The floor of a pull-out keyboard drawer; the screen's hinges stand on it. Datum: console underside, below the middle of the hinge axis; x sideways, y forward, z up, in mm.

- Side arms: inner faces at x ±205; M3 screws at z 11.7, y -11.5, 70, 199 and 329.
- Hinge feet: M4 screws from below at x ±195, y 0 and 82, heads 2.2 high. Feet must float 1 mm each way sideways before tightening.
- Keyboard: 13.8 thick, M3 from below at x ±180, y 160 and 257. Touchpad: x 34 and 84, y 310. Button board: (±86, 62.5), (±29, 78), z 13.8.
- Deck above: 1.2 thick, top at z 20, front edge at y 349.8; M3 from below at x -130, -25 and 80, y 26, and at x ±190, y 341.
- Cable-arm pivot at (120, -31); cables enter at x 90, z 24, through a grommet for a 14 hole.
- Cable clip at (110, 0). Clip, pivot and button board stand on press-in M3 posts, for 4.2 holes.
- Safety earth: the lead from the case ends on a press-in M4 stud at (128, 56), with a toothed washer under its lug.
- Nothing may go below z 0.
- Palm load 100 N at the front edge. 3,000 a year.

Most of the drawer bolts to this piece, so it is one punched blank of 1.2 mm DC01 with four walls and a front lip, bent on the brake and powder coated.

The floor's underside lies at z 3.8. The hinge screws' heads then end at z 1.6, inside the limit, and the 13.8 mm keyboard just fits between floor and deck. The deck, keyboard and touchpad screws are countersunk.

The side walls carry tapped collars for the arm screws. The front wall rises to z 20 and turns in 7 mm, which stiffens the edge under the palms and ends 0.2 mm from the deck.

Slots 4.5 mm wide let the hinge feet move sideways until they are tightened. At the rear, a tongue of the floor carries the cable-arm pivot, and a tab up to z 35.5 holds the grommet, which reaches above the wall.

The model, in CadQuery:

```python
"""Tray."""

import cadquery as cq

SIDES = (1, -1)

T = 1.2
RAIL_T = 1.5
PLATE_T = 3
M3 = 3
M4 = 4
M4_CLEAR = 4.5
POST_D = 4.2
SINK_HOLE = 3.6
SINK_D = 5.1
COLLAR_H = 1.1
GAP = 0.2
RELIEF = 2
HEIGHT = 43.4
WEB_X = 220.5
GROMMET_D = 14
SLIDE_W = 11
SLIDE_Z = 11.7
SLIDE_X = WEB_X - RAIL_T - SLIDE_W
HINGE_Y = 331
TRAY_X, TRAY_Y, TRAY_Z, TRAY_LIP = SLIDE_X - PLATE_T, (-19, 357), 3.8, 7
DECK_Z, DECK_Y, FLOOR_Z = 20, (33, TRAY_Y[1] - TRAY_LIP - GAP), TRAY_Z + T
TRAY_SCREW_Y, LEAF_SCREW_X, LEAF_SCREW_Y, LEAF_FLOAT = (-11.5, 70, 199, 329), 195, (0, 82), 1
PAD_X = 59
KEY_HOLES = [(s * x, y) for s in SIDES for x, y in ((86, 62.5), (29, 78))]
PAD_PLACES = [(s * 190, 341) for s in SIDES]
LEAF_SCREWS = [(s * LEAF_SCREW_X, y) for s in SIDES for y in LEAF_SCREW_Y]
DECK_SCREWS = [(x, 26) for x in (-130, -25, 80)] + PAD_PLACES
KEYBOARD_SCREWS = [(s * 180, y) for s in SIDES for y in (160, 257)]
TOUCHPAD_SCREWS = [(PAD_X + s * 25, 310) for s in SIDES]
LINK_X = 120
LUG_W = 24
LUG_L = 10
TRAY_PIVOT = (LINK_X, 300 - HINGE_Y)
TRAY_GROMMET = (90, TRAY_Y[0] + T / 2, 24)
TAB_W = 26
TAB_TOP = 35.5
CLIP_ARM = 10
TRAY_CLIP = (LINK_X - CLIP_ARM, 0)
TRAY_BOND = (128, 56)


def block(x, y, z):
    """A box between two values on each axis."""
    return cq.Workplane("XY", origin=(x[0], y[0], z[0])).box(
        x[1] - x[0], y[1] - y[0], z[1] - z[0], centered=False
    )


def fold(plane, outside, inside, length):
    """Sheet between an outside and an inside line, with rounded bends."""
    sheet = cq.Workplane(plane).polyline(outside + inside[::-1]).close().extrude(length)
    for line, radius in ((outside, 2 * T), (inside, T)):
        for x, y in line[1:-1]:
            middle = plane.toWorldCoords((x, y, length / 2)).toTuple()
            sheet = sheet.edges(cq.selectors.NearestToPointSelector(middle)).fillet(radius)
    return sheet


(back, front), top = TRAY_Y, DECK_Z - T
lug = (LINK_X - LUG_W / 2, LINK_X + LUG_W / 2)

sides = fold(
    cq.Plane.named("XZ", (0, DECK_Y[1] - RELIEF, 0)),
    [(-TRAY_X, top), (-TRAY_X, TRAY_Z), (TRAY_X, TRAY_Z), (TRAY_X, top)],
    [(T - TRAY_X, top), (T - TRAY_X, FLOOR_Z), (TRAY_X - T, FLOOR_Z), (TRAY_X - T, top)],
    DECK_Y[1] - RELIEF - (back + 2 * T),
)
ends = fold(
    cq.Plane.named("YZ", (2 * T - TRAY_X, 0, 0)),
    [(back, top), (back, TRAY_Z), (front, TRAY_Z), (front, DECK_Z), (front - TRAY_LIP, DECK_Z)],
    [(back + T, top), (back + T, FLOOR_Z), (front - T, FLOOR_Z), (front - T, top), (front - TRAY_LIP, top)],
    2 * (TRAY_X - 2 * T),
)

tray = (
    sides.union(ends)
    .cut(block((lug[0] - RELIEF, lug[1] + RELIEF), (back, back + 3 * T), (0, HEIGHT)))
    .union(block(lug, (TRAY_PIVOT[1] - LUG_L, back + 3 * T), (TRAY_Z, FLOOR_Z)))
    .union(block((TRAY_GROMMET[0] - TAB_W / 2, TRAY_GROMMET[0] + TAB_W / 2), (back, back + T), (top, TAB_TOP)))
    .cut(cq.Workplane("XZ", origin=TRAY_GROMMET).circle(GROMMET_D / 2).extrude(2 * T, both=True))
)

tray = (
    tray.copyWorkplane(cq.Workplane("XY"))
    .pushPoints(KEY_HOLES + [TRAY_PIVOT, TRAY_CLIP])
    .circle(POST_D / 2)
    .cutThruAll()
)
tray = tray.copyWorkplane(cq.Workplane("XY")).pushPoints([TRAY_BOND]).circle(M4 / 2).cutThruAll()

# The hinges find their own place across, before their screws are tightened
tray = (
    tray.copyWorkplane(cq.Workplane("XY"))
    .pushPoints(LEAF_SCREWS)
    .slot2D(2 * LEAF_FLOAT + M4_CLEAR, M4_CLEAR)
    .cutThruAll()
)

# Countersinks, from below
underside = cq.Plane(origin=(0, 0, TRAY_Z), xDir=(1, 0, 0), normal=(0, 0, -1))
tray = (
    tray.copyWorkplane(cq.Workplane(underside))
    .pushPoints([(x, -y) for x, y in DECK_SCREWS + KEYBOARD_SCREWS + TOUCHPAD_SCREWS])
    .cskHole(SINK_HOLE, SINK_D, 90)
)

# Extruded and tapped holes; an M3 breaks before its 2.3 of thread strips
tray_screws = [(y, SLIDE_Z) for y in TRAY_SCREW_Y]
for s in SIDES:
    tray = tray.union(
        cq.Workplane("YZ", origin=(s * (TRAY_X - T), 0, 0))
        .pushPoints(tray_screws)
        .circle((M3 + T) / 2)
        .extrude(-s * COLLAR_H)
    )
tray = tray.cut(cq.Workplane("YZ").pushPoints(tray_screws).circle(M3 / 2).extrude(SLIDE_X, both=True))

result = tray
```
